- Leads sound from a port in a webcam's side wall to a microphone on its circuit board, and keeps out sound from inside the housing.
- Datum: the microphone's centre, on the board. The microphone is 3.76 towards the wall, 4.72 across and 1.25 high. Its sound hole is in the middle of its top, under a mesh disc of 2.6 × 0.1 that must be held down.
- The wall's flat seat is 3.4 away and 4.2 wide. Its port, 1.0 across, is 1.8 above the board.
- The board slides past the seat during assembly, so the seal has to give.
- Room: 7.9 across; 3.1 on the side away from the wall.
- Warm, up to about 80 °C for years.
- 300,000 a year, fitted by hand without glue.

Sealing without glue, warm and for years, asks for a soft rubber that does not take a set. Silicone does this, pressed in a shut mould with one side pin for the duct.

The pocket is 6 % smaller than the microphone, so the boot stretches over it and stays. Walls are 0.9. Above the sound hole lies a chamber of 2.4 × 1.5. It is narrower than the mesh, so its long sides press the mesh down.

From the chamber a duct of 1.3 runs to the wall at 1.8 height, wider than the port so that small offsets do not close it. The nose round it is 3.6 wide and 3.7 long from the centre. It is therefore squeezed by 0.3 against the seat. A 0.3 radius round its top edge helps it slide into place.

CAD program (build123d, mm):

```python
"""Microphone boot. Stretched over the microphone, whose mesh it holds down; its duct leads along x to the port."""

from build123d import *

PORT_Z = -4.3
PORT_SEAT_R = 18.2
BOARD_T = 1.0
BOARD_FRONT = -1.5
BOARD_REAR = BOARD_FRONT - BOARD_T
MIC_R, MIC_SIZE = 14.8, (3.76, 4.72, 1.25)
BOOT_W, BOOT_H, BOOT_WALL, BOOT_NOSE_W, BOOT_SQUEEZE, BOOT_STRETCH, DUCT_D = 6.3, 3.1, 0.8, 3.6, 0.3, 1.06, 1.3
UP = (Align.CENTER, Align.CENTER, Align.MIN)


def boot_duct(length):
    return Solid.make_cylinder(DUCT_D / 2, length, Plane((1.5, 0, BOARD_REAR - PORT_Z), z_dir=(1, 0, 0)))


back, nose = MIC_SIZE[0] / 2 + BOOT_WALL, PORT_SEAT_R - MIC_R + BOOT_SQUEEZE
with BuildPart() as boot:
    with BuildSketch():
        RectangleRounded(2 * back, BOOT_W, 0.6)
        RectangleRounded(nose, BOOT_NOSE_W, 0.4, align=(Align.MIN, Align.CENTER))
    extrude(amount=BOOT_H)
    fillet(boot.edges().group_by(Axis.Z)[-1], 0.3)
    Box(MIC_SIZE[0] / BOOT_STRETCH, MIC_SIZE[1] / BOOT_STRETCH, MIC_SIZE[2], align=UP, mode=Mode.SUBTRACT)
    with BuildSketch(), Locations((0.4, 0)):
        Rectangle(2.4, DUCT_D + 0.2)
    extrude(amount=BOOT_H - 0.6, mode=Mode.SUBTRACT)
    add(boot_duct(nose), mode=Mode.SUBTRACT)

result = boot.part
```
